Between the hinge lugs of a robot's float arm and the plastic block that grips the arm's tube, a plate has to carry 40 N m about the hinge axis, which may all come through one lug. Taking the block's flat face, 126 × 68 mm, as datum with x along the hinge, the block has four M5 threads at (±24, ±22); the two lugs are 10 mm thick and 62 mm wide, stand at x ±47 with their feet 6.5 mm above that face, and each has two M5 threads at y ±16. The lugs must stay square and in line, since one pivot axis passes through both; the robot works in mud and brackish water, and 24 plates are used a year.

The lugs stand 23 mm outside the block's screws, so the plate works in bending. If one lug brings the whole 40 N m, one of its two screws pulls with 40,000 / 32 = 1,250 N.

I mill it from 6061-T6, 8 mm thick, and anodise it. The weakest section runs through a block screw's hole, where 13.5 mm of width is left: 1,250 × 23 / 144 mm³ = 200 MPa, below the yield of about 275 MPa.

Two grooves, 10.1 mm wide and 1.5 mm deep, take the lugs' feet. They set the 6.5 mm height and keep both lugs parallel, which screws in clearance holes couldn't. Both are cut in one set-up.

The lugs' screws are countersunk from below, so the plate lies flat on the block. The block's screws go in from above, between the lugs.

A window of 72 × 30 mm takes about 45 g from the middle, where little load passes. Each long edge has a notch 32 mm wide and 7 mm deep.

The part in FreeCAD (millimetres):

```python
"""Arm plate."""

import FreeCAD as App
import Part
from FreeCAD import Vector

SIDES = (-1, 1)
ENDS = (-1, 1)
CLEAR = {2: 2.4, 2.5: 2.9, 3: 3.4, 4: 4.5, 5: 5.5}  # holes for screws
SUNK = {3: 6.8, 4: 9.1, 5: 11.3}  # countersinks for ISO 10642
BLOCK_X = 63
BLOCK_BASE_HALF = 34
BLOCK_SCREW = (24, 22)
PLATE, PLATE_NOTCH = 8, (32, 7)
PLATE_WINDOW, POCKET_CORNER = (72, 30), 8
LUG_GROOVE = 1.5
LUG_PLAY = 0.1
ARM_LUG = 10
ARM_LUG_X = 47
ARM_LUG_SCREW = 16


def holes(places, d, z0, z1):
    return [Part.makeCylinder(d / 2, z1 - z0, Vector(x, y, z0)) for x, y in places]


def countersinks(places, d):
    """Countersinks for screws of size d, in the face z = 0 of each place."""
    return [Part.makeCone(SUNK[d] / 2, CLEAR[d] / 2, (SUNK[d] - CLEAR[d]) / 2, Vector(x, y, 0)) for x, y in places]


def slab(x0, x1, y0, y1, z0, z1):
    return Part.makeBox(x1 - x0, y1 - y0, z1 - z0, Vector(x0, y0, z0))


def rounded_slab(x0, x1, y0, y1, z0, z1, radius):
    """Slab with its upright edges rounded."""
    box = slab(x0, x1, y0, y1, z0, z1)
    upright = [e for e in box.Edges if e.BoundBox.ZLength > (z1 - z0) / 2]
    return box.makeFillet(radius, upright)


ARM_PLATE_SCREWS = [(way * ARM_LUG_X, s * ARM_LUG_SCREW) for way in ENDS for s in SIDES]
BLOCK_SCREWS = [(way * BLOCK_SCREW[0], s * BLOCK_SCREW[1]) for way in ENDS for s in SIDES]

plate = slab(-BLOCK_X, BLOCK_X, -BLOCK_BASE_HALF, BLOCK_BASE_HALF, 0, PLATE)
for s in SIDES:
    y = s * BLOCK_BASE_HALF
    plate = plate.cut(
        rounded_slab(-PLATE_NOTCH[0] / 2, PLATE_NOTCH[0] / 2, y - PLATE_NOTCH[1], y + PLATE_NOTCH[1], 0, PLATE, 5.5)
    )
window_x, window_y = PLATE_WINDOW[0] / 2, PLATE_WINDOW[1] / 2
plate = plate.cut(rounded_slab(-window_x, window_x, -window_y, window_y, 0, PLATE, POCKET_CORNER))

groove_half = (ARM_LUG + LUG_PLAY) / 2
for way in ENDS:
    x = way * ARM_LUG_X
    plate = plate.cut(slab(x - groove_half, x + groove_half, -BLOCK_X, BLOCK_X, PLATE - LUG_GROOVE, PLATE))

for tool in holes(ARM_PLATE_SCREWS + BLOCK_SCREWS, CLEAR[5], 0, PLATE):
    plate = plate.cut(tool)
for tool in countersinks(ARM_PLATE_SCREWS, 5):
    plate = plate.cut(tool)

result = plate.removeSplitter()
Part.show(result)
```
